The rider pulls this piece to brake a road bicycle. The datum is its pivot; x points forward, y up.

The pivot is a 4 mm pin across a slot 9.8 mm wide in the lever's body. The slot's roof is 13 mm above the pivot, and the blade should come to rest against it. The screw that clamps the body to the bar lies behind the blade, 7 mm above the pivot and pointing forward; with the wire slack and the blade pulled, a 4 mm key has to reach it from the front. The brake wire, 1.6 mm thick, must be held at (23, 2). It leaves upward toward a hole at (30, 40), and its end has a 6 mm head that has to be threaded in from below. The wire must not kink as the blade turns, by 9 degrees until the brake touches and some 15 more in a hard stop.

Fingers reach it from above, about 45 mm below the pivot, or from low on the bar, about 75 mm below. Design for 1,000 N in the wire. Bare hands, rain. 4,000 a year.

The blade is a curved lever of even thickness, which suits forging. I take 7075-T6, then slot, drill, ream and polish it.

It is 9 mm thick, so it has 0.8 mm of side play in the slot, and its edges are rounded for the fingers. It reaches 107 mm below the pivot. The top edge is flat and meets the roof at rest. Behind the flat it slopes down at 25 degrees. With the blade pulled that far, the slope lies level, 4.4 mm above the pivot, and the lower corner of the 4 mm key passes over it at 7 - 2.3 = 4.7 mm.

A reamed 8 mm hole runs across it where the wire is held. It takes a small barrel that grips the wire's head and swivels with the wire, so the wire stays straight. A hole from below is there to let the head in, and a 4 mm slot above lets the wire swing. That hole is 6.5 mm wide, because the head can jam in one of 6 mm, its own size; that leaves a wall of 1.25 mm on each side. The barrel's bore for the head is 6 mm, and I ask the barrel's designer to open it to 6.5 mm too, or the head jams there.

From low on the bar, 1,000 N in the wire takes 1,000 x 23 / 75 = 307 N of hand force. Where the blade narrows to 7.5 mm, 52 mm above the hand, that gives 307 x 52 / 75 mm³ = 213 MPa, under half of the yield.

The model, in CadQuery:

```python
"""Lever blade. The origin lies on the handlebar's axis, and the pivot at (36, -7)."""

from math import atan2, cos, degrees, radians, sin, tan
import cadquery as cq

DRAFT = 3
BARREL_D, NIPPLE_HOLE, WIRE_SWING = 8, 6.5, (-25, 30)  # clears a pear nipple's 6 mm head; the barrel's turn to thread the wire, and in a hard stop
LEVER_PIVOT = (36, -7)
LEVER_BARREL = (59, -5)
LEVER_TOP = (66, 33)
LEVER_ROOF = 6


def polar(r, angle):
    return cq.Vector(r * cos(radians(angle)), r * sin(radians(angle)), 0)


def outline(points):
    """A closed profile from corners (x, y, radius)."""
    profile = cq.Workplane("XY")
    for i, (x, y, r) in enumerate(points):
        p = cq.Vector(x, y, 0)
        a = (cq.Vector(*points[i - 1][:2], 0) - p).normalized()
        b = (cq.Vector(*points[(i + 1) % len(points)][:2], 0) - p).normalized()
        half = a.getAngle(b) / 2
        start, end = p + a * (r / tan(half)), p + b * (r / tan(half))
        middle = p + (a + b).normalized() * (r / sin(half) - r)
        profile = profile.lineTo(start.x, start.y) if i else profile.moveTo(start.x, start.y)
        profile = profile.threePointArc((middle.x, middle.y), (end.x, end.y))
    return profile.close()


CABLE_BEARING = degrees(atan2(LEVER_TOP[1] - LEVER_BARREL[1], LEVER_TOP[0] - LEVER_BARREL[0]))

# with the wire slack and the blade pulled 25 degrees, a key passes over its back to the body's clamp screw
# A forging's body: it narrows both ways from the parting, and its edges are rounded.
half = (
    outline([
        (31.5, -13, 5), (46, -13, 8), (60, -22, 14), (59, -54, 40), (45.5, -84, 45),
        (43, -114, 1.5), (47, -114, 1.5), (50.5, -86, 40), (65, -56, 60), (68, -22, 50),
        (63, LEVER_ROOF, 7), (53.5, LEVER_ROOF, 4), (31.5, -4.2, 4.5),
    ])
    .extrude(4.5, taper=DRAFT)
    .faces(">Z").edges().fillet(1)
)
body = half.union(half.mirror("XY"))

body = (
    body.faces(">Z").workplane(origin=(0, 0, 0))
    .pushPoints([LEVER_PIVOT]).hole(4.1)
    .pushPoints([LEVER_BARREL]).hole(BARREL_D)
)

# the cable's nipple goes in from below
barrel = cq.Vector(*LEVER_BARREL, 0)
entry = polar(1, CABLE_BEARING + WIRE_SWING[0])
nipple_way = (
    cq.Workplane(cq.Plane(origin=barrel - entry * 15, xDir=(0, 0, 1), normal=entry))
    .circle(NIPPLE_HOLE / 2)
    .extrude(14)
)

# the wire swings in this slot
swing = CABLE_BEARING + WIRE_SWING[1]
slot = (
    cq.Workplane(cq.Plane(origin=barrel, xDir=polar(1, swing - 90), normal=polar(1, swing)))
    .workplane(offset=1.5)
    .center(4, 0)
    .placeSketch(cq.Sketch().rect(12, 4).vertices().fillet(1.99))
    .extrude(14 - 1.5)
)

result = body.cut(nipple_way).cut(slot)
```
